- Job: holds two drinks bottles, 74 mm across and up to 1 kg each, in front of the rider of an exercise bike.
- Mounting: the underside of a 4 mm steel tab that rises forwards at 30 degrees. Two 4.8 mm tapping screws, 16 mm long, come down through it, 11 mm to each side of the middle.
- Datum: midway between the screws, on the tab's underside.
- Round the tab runs a 28 mm handlebar tube. Its half circle has an inner radius of 48 mm about a point 26 mm behind the datum, and its legs run back 62 mm to each side. The tube reaches 12 mm below the datum.
- The bottles must come out by hand and not slide back.
- Water, sweat and knocks; 3,000 a year.

Wet, lightly loaded and curved all over, this is a polypropylene moulding with 3 mm walls and at least 1 degree of draft on its tall outer faces.

The only way up to the tab is inside the tube's half circle, so a hollow column goes there, which narrows to a top of about 23 x 41 mm. It carries two troughs, 62 mm to each side, directly under the tube's legs. The troughs' axes lie 62 mm down. A 74 mm bottle then tops out 26 mm below the datum, 14 mm clear of the tube.

Each trough has a radius of 38 mm, 1 mm more than the bottle. The slope would let a bottle slide towards the rider, so a wall about 22 mm high closes the low end. A 13 mm slot along the bottom of each trough lets spills out. It is 115 mm long and runs right back to the wall: if it stopped 23 mm short, a spill would stand there up to 11.5 mm deep on the slope.

The screws bite in two bosses, cored to 3.8 mm and 14 mm deep.

CAD program (OpenSCAD, mm):

```openscad
/* Bottle holder. The origin is 26 mm behind the datum, on the tab's underside; x runs forwards along the tab, and z up, square to it. */

$fn = 96;

TAB_HOLE = [26, 11];
CRADLE_R = 38;
CRADLE_Y = 62;
CRADLE_DROP = 64;
WALL = 3;

SIDES = [1, -1];

x = TAB_HOLE[0];
y = TAB_HOLE[1];
eps = 0.01;

// A block from z0 up to z1, centred on y = 0, that narrows on the way.
module panel(x0, x1, width, z0, z1, draft, r = 0) {
    length = x1 - x0;
    height = z1 - z0;
    inset = height * tan(draft);
    translate([(x0 + x1) / 2, 0, z0])
        if (r > 0)
            hull()
                for (i = SIDES, j = SIDES)
                    translate([i * (length / 2 - r), j * (width / 2 - r), 0])
                        cylinder(h = height, r1 = r, r2 = r - inset);
        else
            linear_extrude(height = height, scale = [1 - 2 * inset / length, 1 - 2 * inset / width])
                square([length, width], center = true);
}

// A round rod from z0 to z1 that narrows on the way.
module rod(d, z0, z1, at, draft) {
    length = abs(z1 - z0);
    translate([at[0], at[1], z0])
        rotate([z1 > z0 ? 0 : 180, 0, 0])
            cylinder(h = length, r1 = d / 2, r2 = d / 2 - length * tan(draft));
}

// All that lies under the holder's upper face, or under its lower one.
module cradle_body(wall = 0) {
    difference() {
        panel(-33 - 4 * wall, 110, 224, -CRADLE_DROP - CRADLE_R - 8, -CRADLE_DROP - wall, 1);
        difference() {
            for (s = SIDES)  // for 74 mm bottles, which stand against a low wall
                translate([-48, s * CRADLE_Y, 2 - CRADLE_DROP])
                    rotate([0, 90, 0])
                        cylinder(h = 168, r = CRADLE_R + wall, $fn = 192);
            if (wall == 0)
                panel(-50, -29, 260, -CRADLE_DROP - 50, -CRADLE_DROP - 14, 1);
        }
    }
    panel(x - 13 + wall, x + 13 - wall, 44 - 2 * wall, -CRADLE_DROP - wall - 1, -wall, 1.5, 7 - wall);
}

// Only the front corners are round.
module outline() {
    hull() {
        offset(r = 14)
            offset(delta = -14)
                polygon([
                    [-40, -CRADLE_Y - 29],
                    [104, -CRADLE_Y - 34],
                    [104, CRADLE_Y + 34],
                    [-40, CRADLE_Y + 29]
                ]);
        polygon([[-40, -CRADLE_Y - 29], [0, 0], [-40, CRADLE_Y + 29]]);
    }
}

module envelope() {
    height = CRADLE_DROP + CRADLE_R + 5;
    translate([0, 0, -CRADLE_DROP - CRADLE_R - 4])
        hull() {
            linear_extrude(height = eps)
                outline();
            translate([0, 0, height - eps])
                linear_extrude(height = eps)
                    offset(delta = -height * tan(1))
                        outline();
        }
}

// They run back to the low walls, so that no spill stands there.
module slots() {
    for (s = SIDES)
        translate([28.5, s * CRADLE_Y, -CRADLE_DROP - 50])
            hull()
                for (i = SIDES)
                    translate([i * (115 - 13) / 2, 0, 0])
                        cylinder(h = 50, d = 13);
}

difference() {
    union() {
        intersection() {
            difference() {
                cradle_body();
                cradle_body(WALL);
            }
            envelope();
        }
        for (s = SIDES)
            rod(9.6, -1, -14, [x, s * y], 1);
    }
    for (s = SIDES)
        rod(3.8 + 2 * eps * tan(0.5), -14 - eps, eps, [x, s * y], 0.5);
    slots();
}
```
